Design the fitting between a robot's upper arm tube and its elbow joint. The tube is aluminium, 108 mm outside and bored to 102.6 for 23 mm at its end. Two opposite holes, 9 mm from that end, take countersunk M3 screws; one lies in line with the port's radial screw. The joint offers a flat port face 118.8 mm across, the datum, with a 95 mm pilot bore 8 mm deep and twelve M4 x 12 hexagon bolts on a 105 mm circle. Their heads are 7 mm across flats and, with the washer, 3.6 mm high. A radial M4 x 16 screw in the port, midway between two bolts and 4 mm behind the face, can lock the pilot; it reaches 5 mm into the pilot bore. The joint must come off with a spanner, and wires run through the middle. Bending reaches 170 N m, and overspray must be kept off the bolts by a rubber band cut 7.4 mm wide and squeezed edgewise to 7. One per arm, 3,000 a year.

The bolt circle lies inside the tube's outline, so no bolt can be pushed in from behind. The bolts therefore stand in the port first. My flange has twelve keyholes: the heads pass 9 mm eyes, and a 10° twist brings the shanks into 4.5 mm slots. The port's radial screw enters a tapped hole in the pilot and stops it turning back.

Behind the 4 mm flange runs a groove 4.5 mm wide, enough for the heads and a thin spanner. The band bridges it on seats 117 mm across. Under the groove the wall is 3.5 mm, where 170 N m gives about 8 MPa. Each bolt takes about 540 N.

A 22 mm spigot is bonded into the tube, with two radial M3 screws as a lock. The bore is 84 mm or more throughout, so the wires have room. It is narrowest over the pilot's length: at the 88 mm that it has under the groove, the port's radial screw would stand 1.5 mm into the bore, where its end could chafe them. At 84 mm the screw's end stays 0.5 mm below the surface. It is turned from 6061 bar, the keyholes are milled, and the whole is anodised.

The part in CadQuery (millimetres):

```python
"""Elbow end."""

import math
import cadquery as cq

CLEAR = {2: 2.4, 2.5: 2.9, 3: 3.4, 4: 4.5, 5: 5.5, 6: 6.6}
HEX_HEAD = {3: (5.5, 2, 6, 0.5), 4: (7, 2.8, 8, 0.8), 6: (10, 4, 11, 1.6)}  # ISO 10644: flats, head, washer, its thickness
LEAD = 0.5  # lead-in chamfer
EDGE = 0.3  # broken edge
SEAM_SLIP = 0.05
TWIST = 10  # degrees from a keyhole's eye to its seat
LOCK_THREAD = 7  # depth of the tapping, which is more than the pilot's wall
NOSE_STEP = 2  # the flat ring laps the housing
SLIDE_LIP = 1


class Size:
    """A joint module."""
    r = 60  # barrel
    plate = 4  # bright rim of the output flange
    gap = 6  # room for the seam bolts' heads
    band = 1.5  # depth of the flat ring's seat
    # Seam bolts and pilot
    bolt = 4
    bolts = 12
    bolt_r = 52.5
    pilot_r = 47.5
    pilot = 7.5
    lock = 4  # the alignment screw, which lies its own diameter from the seam


MEDIUM = Size()
UPPER_TUBE = 108
TUBE_WALL, SPIGOT, SPIGOT_WALL, TUBE_SCREW_Z = 3, 22, 5.5, 9
SOCKET_CUT = 0.3  # a side, bored out of each tube's ends
ELBOW_END = 20


def polar(r, degrees, across=0):
    c, s = math.cos(math.radians(degrees)), math.sin(math.radians(degrees))
    return r * c - across * s, r * s + across * c


def chamfered(points):
    """A run of (r, z) corners; a third number chamfers that corner."""
    out = []
    for k, p in enumerate(points):
        if len(p) == 2:
            out.append(p)
            continue
        for q in (points[k - 1], points[(k + 1) % len(points)]):
            share = p[2] / math.dist(p[:2], q[:2])
            out.append((p[0] + (q[0] - p[0]) * share, p[1] + (q[1] - p[1]) * share))
    return out


def pilot_thread(s):
    """The tapped hole in the pilot goes right through its wall."""
    return cq.Workplane("YZ", origin=(s.pilot_r, 0, -s.lock)).circle(s.lock / 2).extrude(-LOCK_THREAD)


def band_wide(s):
    return s.gap - SLIDE_LIP + NOSE_STEP


def keyhole_eye(s):
    return math.ceil(2 * HEX_HEAD[s.bolt][0] / math.cos(math.pi / 6) + 1) / 2


def keyholes(s):
    """Each seam bolt's head passes an eye, and a twist brings its shank to the end of the slot."""
    half = CLEAR[s.bolt] / 2
    near, far = s.bolt_r - half, s.bolt_r + half
    slots = cq.Workplane("XY")
    for k in range(s.bolts):
        at = (k + 0.5) * 360 / s.bolts
        slots = (
            slots.moveTo(*polar(near, at))
            .threePointArc(polar(near, at + TWIST / 2), polar(near, at + TWIST))
            .lineTo(*polar(far, at + TWIST))
            .threePointArc(polar(far, at + TWIST / 2), polar(far, at))
            .threePointArc(polar(s.bolt_r, at, -half), polar(near, at))
            .close()
        )
    eyes = (
        cq.Workplane("XY")
        .polarArray(s.bolt_r, 180 / s.bolts + TWIST, 360, s.bolts)
        .circle(keyhole_eye(s) / 2)
        .extrude(s.plate)
    )
    return slots.extrude(s.plate).union(eyes)


def spigot_r(tube):
    return tube / 2 - TUBE_WALL + SOCKET_CUT - 0.05


def neck_r(s):
    return s.bolt_r - keyhole_eye(s) / 2 - 0.5


def keyhole_end_contours(s, tube, shows):
    """A keyhole flange, the groove for the bolts' heads under the flat ring, a collar and the spigot. z = 0 lies on the port."""
    seat, collar, spigot, end = s.r - s.band, s.plate + s.gap - 0.5, spigot_r(tube), shows + SPIGOT
    neck, band_end = neck_r(s), s.plate - 1 + band_wide(s)
    outer = [(s.pilot_r - SEAM_SLIP, -s.pilot, LEAD), (s.pilot_r - SEAM_SLIP, 0), (s.r, 0, EDGE), (s.r, s.plate - 1), (seat, s.plate - 1), (seat, s.plate), (neck, s.plate),
             (neck, collar - 1), (seat, collar - 1), (seat, band_end), (s.r - 0.9, band_end), (s.r - 0.9, band_end + 0.8), (tube / 2, shows), (spigot, shows), (spigot, end, 1)]
    bore, guard = neck - 3.5, s.pilot_r - 5.5  # the port's radial screw reaches 5 into the pilot, whose wall keeps its end off the wires
    return outer, [(guard, -s.pilot, LEAD), (guard, 0), (bore, 2), (bore, shows), (spigot - SPIGOT_WALL, shows + 4), (spigot - SPIGOT_WALL, end, LEAD)]


def spigot_holes(tube, shows):
    """The two screws that lock a tube on its end fitting."""
    return cq.Workplane("YZ", origin=(0, 0, shows + TUBE_SCREW_Z)).circle(1.5).extrude(tube / 2, both=True)


def keyhole_end(s, tube, shows):
    outer, inner = keyhole_end_contours(s, tube, shows)
    return (
        cq.Workplane("XZ")
        .polyline(chamfered([*outer, *inner[::-1]]))
        .close()
        .revolve(360, (0, 0), (0, 1))
        .cut(keyholes(s))
        .cut(pilot_thread(s))
        .cut(spigot_holes(tube, shows))
    )


result = keyhole_end(MEDIUM, UPPER_TUBE, ELBOW_END)
```
